Six microtubes spin in this part at 6,000 rpm; at least 1,700 x g is wanted at their tips. Sizes in mm; heights from the small end of the hub's taper.

- Tubes: body 10.8, rim 13, length 39 to 40.6, 3 g full, snap or screw caps, dropped in from above.
- Hub: 15° taper from 17 across at 0 to 19.4 at -4.5. Below it, eight pointed splines to radius 10.9, tips at -5.5, on a 30° grid with those at 0°, 90°, 180° and 270° left out. Floor at -14.
- Two spring catches on the hub grip at height 0.5, outside radius 8.5, and reach radius 9.65.
- It goes on at any angle and lifts off over a button 16.4 across.
- Room: radius 52 at the tube tips, up to a leg of the lid's spring at the rear; the lid's wall is at 53. A fixed cone below has its top at -5.2, with a well of radius 13.3 inside.
- Hand-washed, soap or 70% ethanol; 30,000 a year.

The field fixes the reach. With mouths at radius 19.5 and tubes leaning 45°, the tips come to 49 mm: 1,970 x g, with 3 mm left to the surroundings.

A full tube pulls with at most 0.003 x 628² x 0.049 = 58 N. At 45° this splits evenly along and across the tube: 41 N hangs on the rim and 41 N leans on a saddle in the outer skirt. A pair of 1.6 mm gussets beside each tube ties the skirt to the neck. The dish is 3.2 mm thick.

Holes are 11.0 mm, with sunk seats 13.2 x 16.4 mm that leave room for a cap's hinge and tab.

The bore carries the taper, a ledge all round for the catches and six pointed keys, so any angle of fitting works.

ABS, injection moulded, keeps it light. The mould's halves meet on a steep face inside each slanted hole, which saves six slides. Strength at speed is to be tested.

The part in CadQuery (millimetres):

```python
"""Rotor. It turns about z; the brief's height 0, where the hub's taper is 17 across, is at z = 76.5."""

import math
import cadquery as cq

DRAFT = 1
RIB_DRAFT = 0.6
SHUT_DRAFT = 3
LEDGE_R, LEDGE_Z, TAPER_TOP, TAPER_FOOT, TAPER_ANGLE = 8.5, 77, 76.5, 72, 15
TOOTH_W = 2.4
TOOTH_POINT = 2
KEY_TIP = 65.7
SPLINES = (30, 60, 120, 150)
WEDGE = 0.55
BARB_R = LEDGE_R + WEDGE + 0.6
HUB_R = 10.9
ROTOR_R, ROTOR_EDGE, ROTOR_ROUND, CREST_R = 33.9, 84, 0.6, 25.8
NECK_R = 13.2
NECK_TOP = 78.3
NECK_STEP = 73.3
FOOT_R = 12.3
ROTOR_FOOT = 64.5
TUBE_HOLE, TUBE_SEAT = 11, (13.2, 16.4)  # standard rotor hole for 1.5 and 2 ml microtubes: body 10.8, rim 13
PLACES, TUBE_LEAN, MOUTH_R, MOUTH_Z, DISH_WALL = 6, 45, 19.5, 88.2, 3.2  # tubes reach 49 from the axis: 1,970 g
POCKET_R, SADDLE_R, GUSSET_Y, GUSSET_T = 16, 30.3, 5.8, 1.6
TUBE_AT = cq.Location((MOUTH_R, 0, MOUTH_Z), (0, -TUBE_LEAN, 0))


def turned(profile):
    """A profile of (radius, height) points, revolved about z."""
    return cq.Workplane("XZ").polyline(profile).close().revolve(360, (0, 0, 0), (0, 1, 0))


def slope(height, angle=DRAFT):
    return height * math.tan(math.radians(angle))


def taper(z):
    """The point at this height on the taper that hub and rotor share."""
    return LEDGE_R + slope(TAPER_TOP - z, TAPER_ANGLE), z


def tooth(root, tip):
    """A drive tooth along x: upright flanks from its root, then a point."""
    half, shoulder = TOOTH_W / 2, tip - math.copysign(TOOTH_POINT, tip - root)
    wide = half + slope(abs(shoulder - root), RIB_DRAFT)
    return (
        cq.Workplane("YZ", origin=(LEDGE_R + 0.8, 0, 0))
        .polyline([(-wide, root), (wide, root), (half, shoulder), (0, tip), (-half, shoulder)])
        .close()
        .extrude(2)
    )


def dish(r, under=0):
    """The point at this radius on the rotor's dish, or so far under it."""
    return r, MOUTH_Z + slope(r - MOUTH_R, TUBE_LEAN) - under / math.cos(math.radians(TUBE_LEAN))


def tube_place():
    """A tube hole, which runs on through the skirt as a saddle; its flat seat is wider sideways, for a cap's hinge and tab."""
    r = TUBE_HOLE / 2
    rise, flare = 2.4, 3
    seat = (
        cq.Workplane("XY")
        .slot2D(TUBE_SEAT[1], TUBE_SEAT[0], 90)
        .workplane(offset=rise)
        .slot2D(TUBE_SEAT[1] + 2 * flare, TUBE_SEAT[0] + 2 * flare, 90)
        .loft(ruled=True)
    )
    hole = turned([(0, -22), (r, -22), (r, -0.5), (r + 0.5, 0), (0, 0)])
    # small upright flats at its sides let the mould's halves draw
    middle = -DISH_WALL / 2
    flat = (
        cq.Workplane("XZ", origin=(0, 0, middle))
        .polyline([(slope(h, TUBE_LEAN + SHUT_DRAFT), h) for h in (-0.2, 2)] + [(-0.2, 2)])
        .close()
        .extrude(r + 0.03, both=True)
    )
    return seat.union(hole).union(flat).union(flat.rotate((0, 0, middle), (0, 1, middle), 180))


def around(body, start=0):
    """One copy of the body for each tube place, turned about z."""
    shape = body.val()
    return cq.Workplane("XY").polarArray(0, start, 360, PLACES).eachpoint(lambda loc: shape.moved(loc))


bore, mouth = HUB_R + 0.1, taper(TAPER_FOOT - 0.5)

# a pair beside each tube ties the skirt, on which the tube leans, to the neck
between = cq.Sketch().rect(25, 2 * GUSSET_Y + 0.2).vertices().fillet(3.5).reset()
gussets = (
    cq.Workplane("XY", origin=(LEDGE_R + 25 / 2, 0, NECK_STEP))
    .rect(25, 2 * (GUSSET_Y + GUSSET_T))
    .extrude(20, taper=-RIB_DRAFT)
    .cut(
        cq.Workplane("XY", origin=(SADDLE_R + 0.4 - 25 / 2, 0, NECK_STEP))
        .placeSketch(between)
        .extrude(20, taper=RIB_DRAFT)
    )
)

hollow = (
    cq.Sketch()
    .polygon([(SADDLE_R, ROTOR_EDGE), dish(CREST_R, DISH_WALL), dish(POCKET_R, DISH_WALL),
              (POCKET_R - 0.1, 75), (SADDLE_R, 75), (SADDLE_R, ROTOR_EDGE)])
    .vertices(">Y")
    .fillet(1)
    .reset()
)
room = cq.Workplane("XZ").placeSketch(hollow).revolve(360, (0, 0, 0), (0, 1, 0))
for k in range(PLACES):
    room = room.cut(gussets.rotate((0, 0, 0), (0, 0, 1), k * 360 / PLACES))

key = tooth(mouth[1], KEY_TIP).cut(
    turned([(0, ROTOR_FOOT), (mouth[0] + 0.1, ROTOR_FOOT), mouth, (0, mouth[1])])
)

section = cq.Sketch().arc((ROTOR_R, ROTOR_EDGE + 0.8), (30.6, 90.1), dish(CREST_R))
for point in [
    dish(BARB_R + 0.7), (BARB_R + 0.5, LEDGE_Z), (LEDGE_R, LEDGE_Z), taper(TAPER_TOP), mouth, (bore - 0.05, mouth[1]),
    (bore + 0.02, ROTOR_FOOT + 0.6), (bore + 0.4, ROTOR_FOOT), (FOOT_R, ROTOR_FOOT), (FOOT_R + 0.15, NECK_STEP), (NECK_R, NECK_STEP),
    (NECK_R + 0.1, NECK_TOP), (SADDLE_R, ROTOR_EDGE), (ROTOR_R, ROTOR_EDGE),
]:
    section = section.segment(point)
section = (
    section.close()
    .assemble()
    .vertices(">Y")
    .fillet(1.6)
    .reset()
    .vertices(cq.selectors.NearestToPointSelector((ROTOR_R, ROTOR_EDGE, 0)))
    .fillet(ROTOR_ROUND)
    .reset()
)

result = (
    cq.Workplane("XZ")
    .placeSketch(section)
    .revolve(360, (0, 0, 0), (0, 1, 0))
    .cut(room)
    .union(around(key, SPLINES[0] / 2))
    .cut(around(cq.Workplane(obj=tube_place().val().moved(TUBE_AT))))
)
```
